Design the turning core of a key lock, 200,000 a year. Millimetres from the door's face, plus forward; "up" is from the axis.

- **Housing:** bore 14.0 at −9, widening to 14.09 at −14.3 and to 14.16 at a seat at +0.4; 16 behind −14.3, for the snap ring; rear rim −18; end play 0.3.
- **Cap:** inside diameter 16.2, inner face +6.1, skirt swaged behind your head; face dished 0.6 inward over 5 x 7.6, centred 1.25 left; needs locating in rotation.
- **Key:** blade 2.2 x 8.5, centred 0.9 up, tip at −10.3, lower left corner rebated 1.4 high x 0.7.
- **Wafers:** five, 0.8 x 5.6, pitch 1.9 from −0.3. Side fingers reach 4.65 and must stop 4 below the axis.
- **Wafer springs:** diameter 1.7, 3.85 off centre, upper ends 3.8 up.
- **Shutter:** 11.6 long, on a 1 x 15 pin 2.1 right and at +5.2; swings inward 3.7.
- **Snap ring:** DIN 7993 A14 at −15.2.
- **Cam:** 4 thick, 8 square hole, held by an M6 x 8 screw.

It carries 2 Nm, and 150 N rearward at 40 off axis.

Slots, pockets and keyway in one small body call for a zinc die casting. I pull it across its axis so that the wafer slots and spring pockets lie along the pull. Slides form the keyway and the spigot. The M6 hole is tapped afterwards.

From −9 forward, the outside keeps 0.15 mm of play to the bore and follows its taper. The spring pockets are 1.9 mm wide, the same as the wafer pitch, so they alternate left and right to keep metal between them. Once the wafers are in, each pocket's mouth is staked into a 0.5 mm lip that stops the finger.

The keyway has only 0.1 mm of play at its blind end, a step that matches the rebate, and a funnel at its mouth. It stops 0.8 mm short of the screw hole.

The square spigot is 3.5 mm long, less than the cam's thickness, so the screw clamps the cam on the shoulder. A cone at the rear spreads the snap ring. A 2 mm tab locates the cap.

CAD program (CadQuery, mm):

```python
"""Plug."""

import cadquery as cq
from math import radians, sqrt, tan

DRAFT = 0.5  # degrees, on the cores, the spigot and the housing's bore
BODY_L = 18
RECESS_Z = 0.4
BORE_D = 14
GROOVE_END = -9
CAP_D, CAP_Z, CAP_EDGE = 17, 6.5, 1.2
CAP_T = 0.4
SLOT_W, SLOT_L, SLOT_Y = 2.5, 11.2, 0.9
DISH_W, DISH_L, DISH_DEPTH = 5, 7.6, 0.6
SWAGE_Z, SWAGE_IN = 1.4, 0.4  # skirt turned in at 45 degrees behind the plug's head
BORE_PLAY, END_PLAY = 0.15, 0.3
PLUG_D, PLUG_HEAD_D = BORE_D - BORE_PLAY, CAP_D - 2 * CAP_T
PLUG_FRONT, PLUG_REAR = CAP_Z - CAP_T, -BODY_L - END_PLAY
SEAT_D, LEAD_L = 13.3, 1.5  # the cam's seat, at the end of the cone that spreads the snap ring
SQUARE = 8
SQUARE_PLAY = 0.15
SPIGOT_L = 3.5
TAB_W, TAB_H, TAB_TOP = 2, 1.2, 2.2  # keeps the cap's slot on the keyway
CAVITY_LEFT, CAVITY_RIGHT, CAVITY_CORNER, CAVITY_Z, FUNNEL = -2, 3.7, 1.8, 1.3, 0.7
PLAY = 0.2  # round wafers, shutter and pin
KEY_PLAY = 0.1  # at the keyway's blind end: the blade turns the plug by its walls, not by the cap's slot
TAP_DEPTH, HOLE_DEPTH, HOLE_MOUTH = 9, 10.5, 6.4  # blind, with a flat floor
STAKE_D, STAKE_X, STAKE_Y, STAKE_T = 2, 5.1, -4, 0.5  # the mouth of each spring pocket is staked over its wafer's finger
RING_D = 14
RING_WIRE = 1
RING_GROOVE_R = 0.6
RING_Z = -15.2
CODE, CODE_STEP = (1, 2, 1, 2, 3), 0.7  # from the front; 1 is the uncut blade
WAFER_T = 0.8
WAFER_W = 5.6
WAFER_PITCH = 1.9
WAFER_FIRST = -0.3
POCKET_D, POCKET_X, POCKET_Y = 1.9, 3.85, 3.8
WAFER_Z = [WAFER_FIRST - i * WAFER_PITCH for i in range(len(CODE))]
WAFER_SIDE = [-(-1) ** i for i in range(len(CODE))]  # the springs stand left and right in turn
SHUTTER_T = 0.3
SHUTTER_LAP = 0.2
PIN_D = 1
PIN_X = 2.1
SHUTTER_L = SLOT_L + 2 * SHUTTER_LAP
EAR_R = (PIN_D + PLAY) / 2
PIN_Z = PLUG_FRONT - SHUTTER_T - EAR_R
KEY_T = 2.2
BLADE_H = 8.5
TIP_Y, TIP_R, TIP_PLAY = 0.4, 1, 0.15  # the point finds the keyway and the wafers' windows wherever the blade lies in the slot
TIP_X = CAP_Z - WAFER_Z[-1] + WAFER_T / 2 + BLADE_H / 2 - (CODE[-1] - 1) * CODE_STEP - TIP_Y  # its slope runs up to the last cut
KEYWAY_END = CAP_Z - TIP_X + TIP_R * (sqrt(2) - 1) - TIP_PLAY
WARD_H = 1.4
WARD_DEPTH = 0.7
SCREW_D = 6
SCREW_PITCH = 1
LEAN = tan(radians(DRAFT))
FRONT_BORE_R = BORE_D / 2 + LEAN * (RECESS_Z - GROOVE_END)


def plug_body():
    """The plug's outside, without what the cores form; it follows the bore's draft."""
    head_r, neck_r, r = PLUG_HEAD_D / 2, PLUG_HEAD_D / 2 - SWAGE_IN, PLUG_D / 2
    body = (
        cq.Workplane("XZ")
        .polyline([
            (0, PLUG_FRONT), (0, PLUG_REAR), (SEAT_D / 2, PLUG_REAR), (r, PLUG_REAR + LEAD_L), (r, GROOVE_END),
            (FRONT_BORE_R - BORE_PLAY / 2, RECESS_Z), (neck_r, RECESS_Z), (neck_r, SWAGE_Z - SWAGE_IN),
            (head_r, SWAGE_Z), (head_r, PLUG_FRONT),
        ])
        .close()
        .revolve(360, (0, 0, 0), (0, 1, 0))
        .edges(">Z")
        .fillet(CAP_EDGE - CAP_T)
    )
    groove = (
        cq.Workplane("XZ")
        .moveTo((RING_D - RING_WIRE) / 2 + RING_GROOVE_R, RING_Z)
        .circle(RING_GROOVE_R)
        .revolve(360, (0, 0, 0), (0, 1, 0))
    )
    square = cq.Sketch().rect(SQUARE - SQUARE_PLAY, SQUARE - SQUARE_PLAY).vertices().fillet(1).reset()
    spigot = cq.Workplane(origin=(0, 0, PLUG_REAR)).placeSketch(square).extrude(-SPIGOT_L, taper=DRAFT)
    tab = (
        cq.Workplane(origin=(0, 0, TAB_TOP - TAB_H))
        .circle(CAP_D / 2 - 0.1)
        .extrude(TAB_H)
        .intersect(
            cq.Workplane(origin=(0, -CAP_D / 2, TAB_TOP - TAB_H)).rect(TAB_W, CAP_D).extrude(TAB_H)
        )
    )
    return body.cut(groove).union(spigot).union(tab)


def plug_keyway():
    """Shutter cavity, seats of the hinge pin and the warded keyway: all open to the front."""
    low, high = SLOT_Y - (SHUTTER_L + PLAY) / 2, SLOT_Y + (SHUTTER_L + PLAY) / 2
    cavity = (
        cq.Sketch()
        .polygon([
            (CAVITY_LEFT, low), (CAVITY_RIGHT, low), (CAVITY_RIGHT, high - CAVITY_CORNER),
            (CAVITY_RIGHT - CAVITY_CORNER, high), (CAVITY_LEFT, high), (CAVITY_LEFT, low),
        ])
        .vertices()
        .fillet(0.4)
        .reset()
    )
    core = (
        cq.Workplane(origin=(0, 0, CAVITY_Z))
        .placeSketch(cavity)
        .extrude(PLUG_FRONT - CAVITY_Z, taper=-DRAFT)
    )
    dish = (  # room for the cap's dish
        cq.Workplane(origin=(-SLOT_W / 2, 0, PLUG_FRONT - DISH_DEPTH))
        .box(DISH_W + PLAY, DISH_L, DISH_DEPTH, centered=(True, True, False))
    )
    pin_seats = (
        cq.Workplane(origin=(PIN_X, 0, PIN_Z - PIN_D / 2))
        .box(PIN_D + PLAY / 2, CAP_D, PLUG_FRONT - PIN_Z + PIN_D / 2, centered=(True, True, False))
    )
    middle = SLOT_Y + KEY_PLAY / 2  # the blade's back rides on the floor
    blade = cq.Sketch().rect(KEY_T + KEY_PLAY, BLADE_H + KEY_PLAY).vertices().fillet(0.1).reset()
    ward = (  # ward: a step in the corner, which the key's back slope rides over
        cq.Workplane(origin=(-KEY_T / 2, SLOT_Y - BLADE_H / 2, KEYWAY_END))
        .rect(2 * WARD_DEPTH - KEY_PLAY, 2 * (WARD_H - PLAY))
        .extrude(CAVITY_Z - KEYWAY_END, taper=DRAFT)
    )
    keyway = (
        cq.Workplane(origin=(0, middle, KEYWAY_END))
        .placeSketch(blade)
        .extrude(CAVITY_Z - KEYWAY_END, taper=-DRAFT)
        .cut(ward)
    )
    funnel = (
        cq.Workplane(origin=(0, middle, CAVITY_Z - FUNNEL))
        .placeSketch(blade)
        .extrude(FUNNEL, taper=-45)
    )
    return core.union(dish).union(pin_seats).union(keyway).union(funnel)


def plug_slots(way):
    """Wafer slots above (1) or below (-1) the floor of the spring pockets, with the pockets."""
    left = -(WAFER_W + PLAY) / 2
    right = POCKET_X if way < 0 else -left
    width, height = right - left, WAFER_T + PLAY
    spread = 2 * PLUG_D * LEAN
    cores = cq.Workplane()
    for z, side in zip(WAFER_Z, WAFER_SIDE):
        waist = cq.Plane((side * (left + right) / 2, POCKET_Y, z), (side, 0, 0), (0, way, 0))
        slot = (
            cq.Workplane(waist)
            .rect(width, height)
            .workplane(offset=PLUG_D)
            .rect(width + spread, height + spread)
            .loft()
        )
        if way < 0:
            pocket = cq.Solid.makeCone(
                POCKET_D / 2, POCKET_D / 2 + PLUG_D * LEAN, PLUG_D,
                cq.Vector(side * POCKET_X, POCKET_Y, z), cq.Vector(0, -1, 0),
            )
            slot = slot.union(cq.Workplane(obj=pocket))
        cores.add(slot)
    return cores


staked = True

body = plug_body()
plug = body.cut(plug_keyway()).cut(plug_slots(1)).cut(plug_slots(-1))

# M6 for the cam screw
spigot_end = (0, 0, PLUG_REAR - SPIGOT_L)
plug = plug.faces("<Z").workplane(origin=spigot_end).hole(SCREW_D, TAP_DEPTH)
plug = (
    plug.faces("<Z")
    .workplane(origin=spigot_end)
    .cskHole(SCREW_D - SCREW_PITCH, HOLE_MOUTH, 90, HOLE_DEPTH)
)

if staked:  # the metal of each punch mark becomes a lip across the pocket
    marks = [(side * STAKE_X, z) for z, side in zip(WAFER_Z, WAFER_SIDE)]
    lips = cq.Workplane("XZ", origin=(0, STAKE_Y, 0)).pushPoints(marks).circle(STAKE_D / 2).extrude(STAKE_T)
    punches = (
        cq.Workplane("XZ", origin=(0, STAKE_Y - STAKE_T, 0))
        .pushPoints(marks)
        .circle(STAKE_D / 2)
        .extrude(PLUG_D)
    )
    plug = plug.union(body.intersect(lips)).cut(punches)

result = plug
```
